- Seals the joint across a two-piece plastic deck on a delivery robot, so that a spilled bowl of soup does not drip onto the electronics below.
- The joint runs from side to side. Seen from the front, the deck's surface lies at height 0 out to 60 mm from the middle, then rises to 2 at 115, 8 at 150, 20 at 176 and 40 at 193 mm.
- The deck is 3 mm thick. Below it, two flanges face each other, 3.4 mm apart and 8 mm deep, along the whole curve.
- The halves are pushed together from front and rear. The seal must stay on one of them when the deck is opened for repairs.
- Sealing is needed up to 40 mm above the lowest point.
- Soup, cleaning water, disinfectant; room temperature.
- 2,000 a year.

Two thin plastic flanges cannot press hard, so the seal must be soft: closed-cell foam, self-adhesive on one face. At 5 mm thick in a 3.4 mm gap it is squeezed by 32%, which leaves something in hand where the mouldings are not quite straight.

The flanges meet it face to face, so the strip can be cut from flat sheet already bowed to the deck's curve. It then goes on without being stretched round the bends. A steel-rule die does this in one stroke and costs little at this volume.

The strip is 7 mm wide. It starts right under the deck and leaves 1 mm of the flange free below, so it does not hang out. Both ends stop 40 mm above the lowest point, as asked.

The part in CadQuery (millimetres):

```python
"""Deck seal, drawn unsqueezed. Z is the height above the floor: the deck's lowest point, the brief's height 0, lies at Z 270. The robot's front faces -Y."""

import cadquery as cq

WALL = 3
DISH = [(0, 270, -225, 222, (0, -246, 232), (0, 250, 228)), (60, 270, -224, 221, (65, -245, 232), (65, 249, 228)),
        (115, 272, -220, 215, (130, -241, 234), (130, 245, 229)), (150, 278, -213, 205, (172, -235, 241), (180, 238, 233)),
        (176, 290, -204, 189, (197, -218, 262), (207, 214, 250)), (193, 310, -192, 171, (209, -198, 298), (214, 180, 296)),
        (201, 338, -180, 152, (213, -181, 338), (214, 152, 338)), (203, 365, -169, 134, (215, -168, 368), (215, 133, 366))]
DECK_SEAM_Y = -25  # the halves draw off to the front and the rear
DECK_SEAL_T, DECK_SEAL_SQUEEZED, DECK_SEAL_W, DECK_SEAL_TOP = 5, 3.4, 7, 310  # closed-cell foam between the flanges keeps spills in the dish
BACK = (0, 1, 0)


def along_seam(width, height, y, depth):
    """A strip that follows the dish from side to side. Its section: distance from the seam, depth under the dish."""
    line = [(side * x, z) for side, rows in ((-1, DISH[:0:-1]), (1, DISH)) for x, z, *_ in rows]
    path = cq.Workplane("XZ", origin=(0, DECK_SEAM_Y, 0)).spline(line)
    start = cq.Plane(path.val().startPoint(), BACK, path.val().tangentAt(0))
    return cq.Workplane(start).center(y, -depth).rect(width, height).sweep(path)


rear = DECK_SEAL_SQUEEZED / 2
seal = along_seam(DECK_SEAL_T, DECK_SEAL_W, rear - DECK_SEAL_T / 2, WALL + DECK_SEAL_W / 2)
above = cq.Workplane("XY", origin=(0, DECK_SEAM_Y, DECK_SEAL_TOP)).rect(500, 100).extrude(100)

result = seal.cut(above)
```
